This part carries the output shaft of a rope robot's centre joint in the end wall of its drive box, and also the near end of the drive inside. From the wall's outer face, inward negative: the wall is 6 mm thick in two halves, with a 32.2 mm hole and four M3 threads on a 38 mm circle; two 12 × 28 × 8 bearings lie from −8 to 0 and from 9 to 17 with a loose ring between; the drive's 30 × 42 × 7 bearing sits by its bore from −16 to −9; a 26 mm coupling turns inside as far as −11; a cap closes the outer end. The arm's test load of 160 N acts 95 mm inside the face, which puts 1.0 kN on the inner shaft bearing, and three hubs are needed a year.

Everything here is round and must share one axis, so I turn it from 6061-T6.

The 28 mm seat runs at one diameter from −8 to +18 and can be bored in one setting. It holds 25 mm of bearings and ring, plus 1 mm for the cap's spigot. A lip with a 24 mm bore stops the inner bearing.

Outside the wall the body is 46 mm across and 18 mm long. That leaves room round the seat for four counterbored M3 screws into the wall, which also tie its halves together, and between them four M3 threads for the cap. Four radial M4 set screws bear on the loose ring.

Inside the wall a 32 mm spigot centres the hub and steps down to a 30 mm journal for the drive's bearing. Under that journal the bore opens to 27 mm, which clears the coupling by 0.5 mm and leaves a 1.5 mm wall.

CAD program (build123d, mm):

```python
"""Hub."""

import math
from build123d import *

CLEAR = {3: 3.4, 4: 4.5, 6: 6.6}
BORE_D = 6
LEAD_IN = 0.5
PILOT_PLAY = 0.02
SEAT_PRESS = 0.01  # on the diameter: the 28 bore is M7, and the 30 journal is as much undersize, so that its bearing slides on
TAP_DRILL = {3: 2.5, 4: 3.3, 5: 4.2, 6: 5}
BOX_X = 95
BEARING_D = 28
BEARING_W = 8
SPACER_L = 9
NEAR_BEARING = (42, 30, 7)
NEAR_BEARING_X = 79
HUB_D, HUB_L, SPIGOT_D, SPIGOT_L, LIP_D, RECESS_D = 46, 18, 32, 10, 24, 27
HUB_BOLT_R = 19
HUB_BORE_DEPTH = 4.5
CAP_BOLT_R = 17.5
CAP_THREAD = (6, 8)


def polar(r, angle, centre=(0, 0)):
    return centre[0] + r * math.cos(math.radians(angle)), centre[1] + r * math.sin(math.radians(angle))


def bolt_circle(r, start=45):
    return [polar(r, start + 90 * k) for k in range(4)]


def rounded(*points):
    """A closed outline through (x, y) or (x, y, corner radius)."""
    face = Face(Wire.make_polygon([p[:2] for p in points]))
    for x, y, r in (p for p in points if len(p) == 3):
        face = face.fillet_2d(r, [face.vertices().sort_by_distance((x, y, 0))[0]])
    return face if face.normal_at().Z > 0 else -face


def half_section(*points):
    """The half section (radius, z) of a round piece."""
    return Plane.XZ * rounded(*points)


def radial(angle, r, z=0):
    """A place r from the z axis that looks outward."""
    return Rot(0, 0, angle) * Pos(r, 0, z) * Rot(0, 90, 0)


HUB_SET_SCREWS = [radial(90 * k, HUB_D / 2, SPACER_L / 2) for k in range(4)]


def tapped(d, depth, drilled):
    """A blind thread in the tap drill's hole, at each active place."""
    Hole(d / 2, depth)
    Hole(TAP_DRILL[d] / 2, drilled)


def hub_section():  # inside the box it carries the drive's near bearing
    c, r, spigot, seat = LEAD_IN, HUB_D / 2, SPIGOT_D / 2 - PILOT_PLAY, (BEARING_D - SEAT_PRESS) / 2
    journal, end = (NEAR_BEARING[1] - SEAT_PRESS) / 2, NEAR_BEARING_X - BOX_X
    shoulder = end + NEAR_BEARING[2]
    return half_section((LIP_D / 2, -SPIGOT_L), (RECESS_D / 2, -SPIGOT_L), (RECESS_D / 2, end), (journal - c, end), (journal, end + c), (journal, shoulder), (spigot - 0.3, shoulder),
                        (spigot, shoulder + 0.3), (spigot, 0), (r, 0), (r, HUB_L - c), (r - c, HUB_L), (seat + c, HUB_L), (seat, HUB_L - c), (seat, -BEARING_W), (LIP_D / 2, -BEARING_W))


with BuildPart() as hub:
    revolve(hub_section())
    with Locations([(*p, HUB_L) for p in bolt_circle(HUB_BOLT_R)]):  # under the cap
        CounterBoreHole(CLEAR[3] / 2, BORE_D / 2, HUB_BORE_DEPTH, HUB_L)
    with Locations([(*p, HUB_L) for p in bolt_circle(CAP_BOLT_R, 0)]):
        tapped(3, *CAP_THREAD)
    with Locations(HUB_SET_SCREWS):
        Hole(4 / 2, (HUB_D - LIP_D) / 2)

result = hub.part
```
